A small wiper clears the flat window in front of a robot's face camera. Design the part that touches the glass.

- The arm swings through 105° about a shaft. Its flat underside is 6 mm wide, ends 54 mm from the shaft and passes 3.7 mm above the glass.
- The camera looks through a clear circle of 37 mm diameter, centred 31 mm from the shaft.
- The servo gives 0.02 N m in steady use. Count on a friction of 1 for dry glass.
- It must wipe in both directions.
- Disinfectant with chlorine or peroxide gets on it daily.
- 60 a year, with no budget for a tool.

The weak servo sets the design. At a friction of 1 and a mean radius of 30 mm, 0.02 N m allows only 0.67 N on the glass, so the lip has to be very soft.

I use an EPDM squeegee profile, cut to length; EPDM stands up to the disinfectant and the profile needs no tool. Its back, 3 mm wide and 1 thick, is bonded under the arm. The lip is 0.5 mm thick and 3 mm high. Back and lip together are 4 mm, 0.3 more than the gap, so the lip bends over and trails in either direction.

I estimate the pressure at 0.6 N. That takes 0.6 × 0.030 = 0.018 N m, which leaves little reserve and must be tested on dry glass.

The clear circle lies between 12.5 and 49.5 mm from the shaft. The blade runs from 10 to 50 mm, so it covers the view with little drag beyond it.

The part in CadQuery (millimetres):

```python
"""Wiper blade. A squeegee profile, drawn upright and 0.3 into the flush glass. Its thin lip lies over and presses with 0.6 N."""

import cadquery as cq

BLADE_BACK = (3, 1)
BLADE_LIP = (0.5, 3)
BLADE_RS = (10, 50)
SIDES = (-1, 1)


def front(y):
    """The plane at y that looks toward -y, to the shaft, with x and z as its axes."""
    return cq.Workplane("XZ", origin=(0, y, 0))


BLADE_SECTION = [(s * x / 2, z) for s in SIDES for x, z in [(BLADE_BACK[0], 0), (BLADE_BACK[0], -BLADE_BACK[1]), (BLADE_LIP[0], -BLADE_BACK[1]), (BLADE_LIP[0], -BLADE_BACK[1] - BLADE_LIP[1])][::-s]]

blade = front(BLADE_RS[1]).polyline(BLADE_SECTION).close().extrude(BLADE_RS[1] - BLADE_RS[0])

result = blade
```
